In a heat-sealing head, an air cylinder below pulls a ram down by 8 mm. This rod joins the two. Take the end of the piston rod as zero, with the ram up, and measure upward.

The piston rod is 8 mm thick and tapped M4, 10 mm deep. The ram's underside lies at 19.5 mm. A slot in it, 6.2 mm wide, 9.4 mm long and 4 mm deep, receives our rod. From above, an M4 screw passes through the 4 mm of ram over the slot and reaches 6 mm beyond.

On its way the rod runs inside a lift spring of 10 mm inner diameter, which it must not touch.

The pull is 90 N at 6 bar, repeated at every start and stop of the tape. The ram's screw is tightened last, when no spanner reaches the rod, so the rod must not turn with it. Each machine has two heads, which makes 400 rods a year.

The rod must pull with 90 N and must not turn while the ram's screw is tightened. Bright bar of 303 stainless, 8 mm thick, serves for it. It matches the piston rod and leaves 1 mm all round in the spring.

Below, an M4 stud 8 mm long screws into the piston rod until the shoulder seats. An undercut at the shoulder lets it seat fully. This is the thinnest place: 2.9 mm, or 6.6 mm², so the pull gives 90 / 6.6 = 14 MPa.

The shoulder-to-top length is 23.5 mm, which brings the top to the floor of the ram's slot. Two milled flats, 6 mm apart, enter the 6.2 mm slot and keep the rod from turning. They are 5 mm long, 1 mm more than the slot is deep, so the round part never meets the ram.

The top is tapped M4, 8 mm deep, for the 6 mm of screw that arrive there.

The model, in build123d:

```python
"""Pull rod. It is screwed into the piston rod on the bench. Its flats enter a slot of the ram, which holds it while the ram's screw is turned."""

from build123d import *

G18, G14 = 9.73, 13.16  # ISO 228 pipe threads, major diameters
PITCH = {3: 0.5, 4: 0.7, 5: 0.8, 6: 1, 8: 1.25, 10: 1.5, 12: 1.75, G18: 0.907, G14: 1.337}  # ISO 261 coarse, ISO 228
RELIEF = {4: (2.9, 1.5), 5: (3.7, 2), 10: (7.7, 2.5), 12: (9.4, 4)}  # DIN 76 thread undercuts: diameter, width
GRIP = {"guides": 3.5, "glides": 7, "carriages": 7, "rear bearers": 17, "din rails": 1, "relays": 3, "driver": 3, "service unit": 2, "hinge": 1.5,
        "feed housing": 5, "pillars": 5, "feed motor": 9, "take-up arm": 5, "wind motor": 3, "leg": 5, "cylinder": 18, "anvil": 7, "pull": 4,
        "front bearers": 7.5, "crank block": 18, "blade": 1.8}
SLIDE_Z = (166, 190)
RAM_Z = 200
RAM_T = 8
SEAL_ROD_OUT = 14.5
PULL_FLATS = 6
PULL_STUD_L = 8
CUT = Mode.SUBTRACT


def block(xs, ys, zs, mode=Mode.ADD):
    with Locations((min(xs), min(ys), min(zs))):
        Box(abs(xs[1] - xs[0]), abs(ys[1] - ys[0]), abs(zs[1] - zs[0]), align=Align.MIN, mode=mode)


def outline(*points):
    """A sketch through corners (u, v), or (u, v, radius) where one is rounded."""
    with BuildSketch(mode=Mode.PRIVATE) as sketch:
        with BuildLine():
            Polyline(*[p[:2] for p in points], close=True)
        make_face()
        for u, v, r in (p for p in points if len(p) == 3 and p[2]):
            fillet(sketch.vertices().sort_by_distance((u, v, 0))[0], r)
    return sketch.sketch


def turned(*points, mode=Mode.ADD):
    """Revolves a half section (r, z) about z."""
    add(revolve(Plane.XZ * outline(*points), Axis.Z, mode=Mode.PRIVATE), mode=mode)


def stepped(start, *steps, bore=0, edge=0.5, lead=0):
    """A turned piece along z from start, in steps (diameter, z where it ends), with both ends chamfered; lead chamfers the bore."""
    section, z = [], start
    for d, end in steps:
        section += [(d / 2, z), (d / 2, end)]
        z = end
    if edge:
        first, last = section[0][0], section[-1][0]
        section = [(first - edge, start), (first, start + edge), *section[1:-1], (last, z - edge), (last - edge, z)]
    mouths = [(bore / 2, z - lead), (bore / 2, start + lead)] if lead else []
    turned((bore / 2 + lead, start), *section, (bore / 2 + lead, z), *mouths)


def tap(places, m, depth):
    """Blind tapped holes: the tap drill goes three pitches deeper, and ends in its point."""
    r, floor = (m - PITCH[m]) / 2, -depth - 3 * PITCH[m]
    with Locations(*places):
        turned((0, 0), (m / 2, 0), (m / 2, -depth), (r, -depth), (r, floor), (0, floor - 0.6 * r), mode=CUT)


def relief(m, shoulder, way):
    """The undercut between a shoulder and the thread that runs that way from it."""
    d, width = RELIEF[m]
    turned((d / 2, shoulder), (m / 2, shoulder), (m / 2, shoulder + way * width), (d / 2, shoulder + way * width), mode=CUT)


def flat(r, span, angle=0):
    """A flat for a set screw or spanner, r from the axis."""
    with Locations(Rot(0, 0, angle)):
        block((r, r + 10), (-15, 15), span, CUT)


top = RAM_Z + RAM_T - GRIP["pull"] - SLIDE_Z[0] - SEAL_ROD_OUT
with BuildPart() as rod:
    stepped(-PULL_STUD_L, (4, 0), (8, top), edge=0.3)
    relief(4, 0, -1)
    tap([(0, 0, top)], 4, 8)
    for angle in (90, 270):
        flat(PULL_FLATS / 2, (top - 5, top), angle)

result = rod.part
```
